This cover closes the top of a prosthetic elbow, between the two cheeks of a fork that swings past it. It is fixed to the forearm. From the elbow's axis, x runs to the wrist, y across and z up.

- Cheeks: inner faces at y = -30 and 30.
- Drive inside: 62 mm across from y = -29 to 9.5, then 50 mm to y = 27; both ends stay open to the fork.
- Forearm cover: begins at x = 40, there 60 mm wide and 23.6 mm high above the axis, where its top is cut away for the bracket.
- A lower cover meets this one at z = 0.
- Fixing point: an M2 thread in a metal face at x = 35.5, y = 5.5, z = 14.
- At full bend a flat bracket comes within 46 mm of the axis, from 45° above the forearm.
- Light knocks and sweat; painted to match the forearm.
- Five a year.

Five a year won't pay for a mould, and the shape blends a drum into a free-form forearm, so I print it in resin and paint it.

The wall is 1.8 mm. The drum has an outer radius of 34.5 mm, which leaves 1.7 mm of air round the 62 mm drive. It is 58 mm wide, so each cheek passes with 1 mm to spare. The end walls have openings of 63 and 51 mm, 1 mm wider than the drive at each end.

At full bend the bracket would hit the upper front corner. I cut that corner to a flat 45 mm from the axis, 1 mm short of the bracket, and carry the wall behind it so that the shell stays closed.

One M2 screw holds the part. The metal lies well below the surface, so a 6.8 mm boss runs down to it, with a 4.4 mm well and a 1.5 mm floor under the head. A short screw then does. The lower edge stops 0.1 mm above the seam plane so that the halves don't bind.

CAD program (CadQuery, mm):

```python
"""Upper elbow shell. Upper (1) or lower (-1) half of the drum between the cheeks."""

import math
import cadquery as cq

ROTATOR_TO_ELBOW = 56
PLAY = 0.1
CLEAR = {2: 2.4, 2.5: 2.9, 3: 3.4, 4: 4.5}
CAP_HEAD = {2: 3.8, 2.5: 4.5, 3: 5.5, 4: 7, 8: 13}
DRIVE_D = 62
MOTOR_CASE_D = 50
NECK_Z = 60
ELBOW_RANGE = (0, 135)
MOUNT_MID = 35.5  # from the cheek's inner face at y = -30 to the fixing point
FOOT_X = (32, 39)
FOOT_HALF = 14
FORK_HALF = NECK_Z / 2
BRACKET_T = 10
DRUM_R, DRUM_HALF, WALL, ELBOW_MOST = 34.5, 29, 1.8, ELBOW_RANGE[1]
ELBOW_ROWS = [(-40, -50, 50, -52, 48, 3.2), (0, -44, 44, -47, 43, 3.2), (22, -35, 35, -41, 35, 3.2), (40, -30, 30, -38, 31, 3.2)]


def polar(r, angle, centre=(0, 0)):
    return centre[0] + r * math.cos(math.radians(angle)), centre[1] + r * math.sin(math.radians(angle))


def heading(a, b):
    return math.degrees(math.atan2(b[1] - a[1], b[0] - a[0]))


def lobe(a, ra, b, rb):
    """Two circles and the tangents between them."""
    way, spread = heading(a, b), math.degrees(math.acos((ra - rb) / math.dist(a, b)))
    return (
        cq.Workplane("XZ")
        .moveTo(*polar(ra, way + spread, a))
        .threePointArc(polar(ra, way + 180, a), polar(ra, way - spread, a))
        .lineTo(*polar(rb, way - spread, b))
        .threePointArc(polar(rb, way, b), polar(rb, way + spread, b))
        .close()
    )


def section(x, y0, y1, z0, z1, n):
    """An outline across X; n = 2 is an ellipse, 5 nearly square."""
    power = lambda v: math.copysign(abs(round(v, 9)) ** (2 / n), v)
    fine = [
        cq.Vector(x, (y0 + y1 - (y1 - y0) * power(math.cos(t))) / 2, (z0 + z1 - (z1 - z0) * power(math.sin(t))) / 2)
        for t in (k * math.pi / 120 for k in range(241))
    ]
    run = [0]
    for a, b in zip(fine, fine[1:]):
        run.append(run[-1] + (b - a).Length)
    points = []
    for k in range(24):
        s = run[-1] * k / 24
        i = max(j for j in range(240) if run[j] <= s)
        points.append(fine[i] + (fine[i + 1] - fine[i]) * ((s - run[i]) / (run[i + 1] - run[i])))
    return cq.Wire.assembleEdges([cq.Edge.makeSpline(points, periodic=True, parameters=list(range(25)))])


def even(rows, count):
    """Rows at even steps, on curves that pass through the given ones and never overshoot them."""
    steps = [math.hypot(b[0] - a[0], max(abs(v - u) for u, v in zip(a[1:5], b[1:5]))) for a, b in zip(rows, rows[1:])]
    rates = [[(v - u) / h for u, v in zip(a, b)] for a, b, h in zip(rows, rows[1:], steps)]
    slopes = [rates[0], *([2 * p * q / (p + q) if p * q > 0 else 0 for p, q in zip(a, b)] for a, b in zip(rates, rates[1:])), rates[-1]]
    out = []
    for i in range(count):
        s, k = i * sum(steps) / (count - 1), 0
        while k < len(steps) - 1 and s > steps[k]:
            s, k = s - steps[k], k + 1
        t, h = s / steps[k], steps[k]
        out.append([(1 + 2 * t) * (1 - t) ** 2 * a + t * (1 - t) ** 2 * h * p + t * t * (3 - 2 * t) * b + t * t * (t - 1) * h * q
                    for a, b, p, q in zip(rows[k], rows[k + 1], slopes[k], slopes[k + 1])])
    return out


def body(rows, wall=0, count=24):
    """A smooth solid through rows; with wall, the room inside it, which runs out past the open ends."""
    near = [(rows[max(k - 1, 0)], rows[min(k + 1, len(rows) - 1)]) for k in range(len(rows))]
    rows = [
        (r[0], *(r[i] + wall * math.hypot(1, (b[i] - a[i]) / (b[0] - a[0])) * (1 if i % 2 else -1) for i in range(1, 5)), r[5])
        for r, (a, b) in zip(rows, near)
    ]
    rows[0] = (rows[0][0] - wall / 3, *rows[0][1:])
    rows[-1] = (rows[-1][0] + wall / 3, *rows[-1][1:])
    return cq.Solid.makeLoft([section(*row) for row in even(rows, count)])


FOOT_MID = sum(FOOT_X) / 2
FOOT_Y = MOUNT_MID - FORK_HALF


def form(wall):
    reach = ROTATOR_TO_ELBOW - BRACKET_T - 1 - wall
    beyond = (
        cq.Workplane("XY")
        .workplane(offset=reach)
        .rect(600, 600)
        .extrude(90 - reach)
        .rotate((0, 0, 0), (0, 1, 0), ELBOW_MOST - 90)
    )
    return (
        lobe((0, 0), DRUM_R - wall, (42, -3), 36.5 - wall)
        .extrude(DRUM_HALF - wall, both=True)
        .intersect(cq.Workplane(obj=body(ELBOW_ROWS, wall, count=12)))
        .cut(beyond)
    )


shell = (
    form(0)
    .cut(form(WALL))
    .cut(cq.Workplane("XZ").circle((DRIVE_D + 1) / 2).extrude(40))
    .cut(cq.Workplane("XZ").circle((MOTOR_CASE_D + 1) / 2).extrude(-40))
    .cut(cq.Workplane("XY", origin=(0, 0, PLAY)).rect(600, 600).extrude(-60 - PLAY))
)

# Boss from the cover down to its seat on the metal, with a well for the screw's head
floor = 1.5
seat = (FOOT_MID, FOOT_Y, FOOT_HALF)
boss = cq.Workplane("XY", origin=seat).circle((CAP_HEAD[2] + 3) / 2).extrude(40).intersect(form(WALL / 2))
well = cq.Workplane("XY", origin=seat).workplane(offset=floor).circle((CAP_HEAD[2] + 0.6) / 2).extrude(45 - floor)
screw = cq.Workplane("XY", origin=seat).workplane(offset=-1).circle(CLEAR[2] / 2).extrude(floor + 1)

result = shell.union(boss).cut(well).cut(screw)
```
